This is the motor-side half of a crossed roller bearing's outer ring, in a gear unit's housing. Take the rollers' plane as z = 0, with z towards the output.

Thirty 5 x 4.8 rollers run on a 56 circle, their axes at 45 degrees, alternately crossed. The inner ring's land is 55 across. The front half ring meets this one at z = 0 and centres on it with a 75 bore that ends at z = -1.9.

Behind, the gear body has its face at z = -11.5, 77 across, and a 64.6 H6 bore. This joint must hold grease. A flexing cup, 61.9 across, ends at z = -15.15 inside that bore.

Twelve M3 screws on a 70 circle pass through into the body. Four more on the same circle, at 45 degrees and every 90, hold the half rings together; their tips reach z = -11.

Tilt is 156 N m with a 1,560 N side force. We need 3,000 a year.

Rolling contact calls for a hard raceway, while the four short screws need soft threads. 100Cr6, forged and then induction hardened only at the raceway, gives both; the groove is ground afterwards. The M3 threads start at z = -6, behind the hardened zone, and give the screws 5 mm of grip.

A 74.99 spigot, 2 long, centres the front half. The 45 degree groove ends in a relief at its root, where the grinding wheel runs out.

At the back, a 64.59 spigot reaches to z = -18. It is about 4 mm into the body before its O-ring enters, so the ring goes in straight. The groove floor is 63 across, which leaves 0.8 for a 1 mm cord: 20 % squeeze.

The spigot's end is bored to 62.6, 0.35 clear of the cup when round. That bore stops at z = -14.5, 0.65 ahead of the cup.

The part in build123d (millimetres):

```python
"""Rear bearing ring. The rollers' plane, the brief's z = 0, lies at z = 26 here; z points to the output in both."""

from math import sqrt
from build123d import *

BARREL_D, BODY_Z = 77, 14.5
BODY_BORE = 64.6
SEAM_Z = 24  # where the two outer rings meet on the barrel
LIP_D = 75
LIP_H = 2
PILOT_PLAY = 0.01  # off each spigot that pilots in a bore
RACE_Z = SEAM_Z + LIP_H  # the rollers' plane, where the outer rings bear on each other
RACE_PCD = 56
ROLLER_D = 5
RACE_HALF = ROLLER_D / sqrt(2)  # from a roller's centre to a groove's root: no play; the rollers are graded to a few microns of preload
OUTER_LAND_D = 57
RELIEF_W = 1
OUTER_RELIEF_D = 63.4
SCREW_PCD, HOUSING_SCREW_N, RING_SCREW_N, RING_SCREW_ANGLE = 70, 12, 4, 45
RING_THREAD_Z = 20  # the rear ring's threads begin behind its hardened zone
REGISTER_D, REGISTER_Z = BODY_BORE - PILOT_PLAY, 8  # the rear ring's spigot, which is 4 into the body before its O-ring enters
SKIRT_BORE, SKIRT_Z = 62.6, 11.5  # the spigot's end reaches round the cup's corner
BODY_ORING_D = 63
BODY_ORING_Z = 13.2
BODY_GROOVE_W = 1.3
THREADS = {3: (0.5, 2.5, 3.4, 5.5, 2.5), 5: (0.8, 4.2, 5.5, 8.5, 4), 6: (1, 5, 6.6, 10, 5)}


def C(size):
    """A chamfer on a corner of a section."""
    return "chamfer", size


def R(size):
    """A radius on a corner of a section."""
    return "radius", size


def outer_race(d):
    """How far the outer groove's flank lies from the rollers' plane at diameter d."""
    return RACE_HALF - (d - RACE_PCD) / 2


REAR_OUTSIDE = [(LIP_D - PILOT_PLAY, RACE_Z, C(0.3)), (LIP_D - PILOT_PLAY, SEAM_Z, R(0.3)), (BARREL_D, SEAM_Z, C(0.5)),
                (BARREL_D, BODY_Z, C(0.2)), (REGISTER_D, BODY_Z, R(0.3)), (REGISTER_D, REGISTER_Z, C(0.3))]
REAR_INSIDE = [(OUTER_RELIEF_D, RACE_Z), (OUTER_RELIEF_D, RACE_Z - RELIEF_W / 2), (RACE_PCD + 2 * RACE_HALF - RELIEF_W, RACE_Z - RELIEF_W / 2),
               (OUTER_LAND_D, RACE_Z - outer_race(OUTER_LAND_D)), (OUTER_LAND_D, SKIRT_Z, C(0.3)), (SKIRT_BORE, SKIRT_Z, R(0.5)), (SKIRT_BORE, REGISTER_Z, C(0.2))]


def section(outside, inside=()):
    """The half section of a turned piece, in the XZ plane."""
    corners = [*outside, *reversed(inside)]
    with BuildSketch(Plane.XZ) as sketch:
        Polygon(*[(d / 2, z) for d, z, *_ in corners], align=None)
        for d, z, *edge in reversed(corners):
            for kind, size in edge:
                corner = sketch.vertices().sort_by_distance((d / 2, z, 0))[0]
                chamfer(corner, size) if kind == "chamfer" else fillet(corner, size)
    return sketch.sketch


blank = section(REAR_OUTSIDE, REAR_INSIDE)
with BuildPart() as ring:
    revolve(blank, Axis.Z)
    with BuildSketch(Plane.XY.offset(BODY_ORING_Z)):
        Circle(BARREL_D / 2)
        Circle(BODY_ORING_D / 2, mode=Mode.SUBTRACT)
    extrude(amount=BODY_GROOVE_W / 2, both=True, mode=Mode.SUBTRACT)
    with Locations((0, 0, RACE_Z)):
        with PolarLocations(SCREW_PCD / 2, HOUSING_SCREW_N):
            Hole(THREADS[3][2] / 2)
        with PolarLocations(SCREW_PCD / 2, RING_SCREW_N, RING_SCREW_ANGLE):
            CounterBoreHole(3 / 2, THREADS[3][2] / 2, RACE_Z - RING_THREAD_Z)

result = ring.part
```
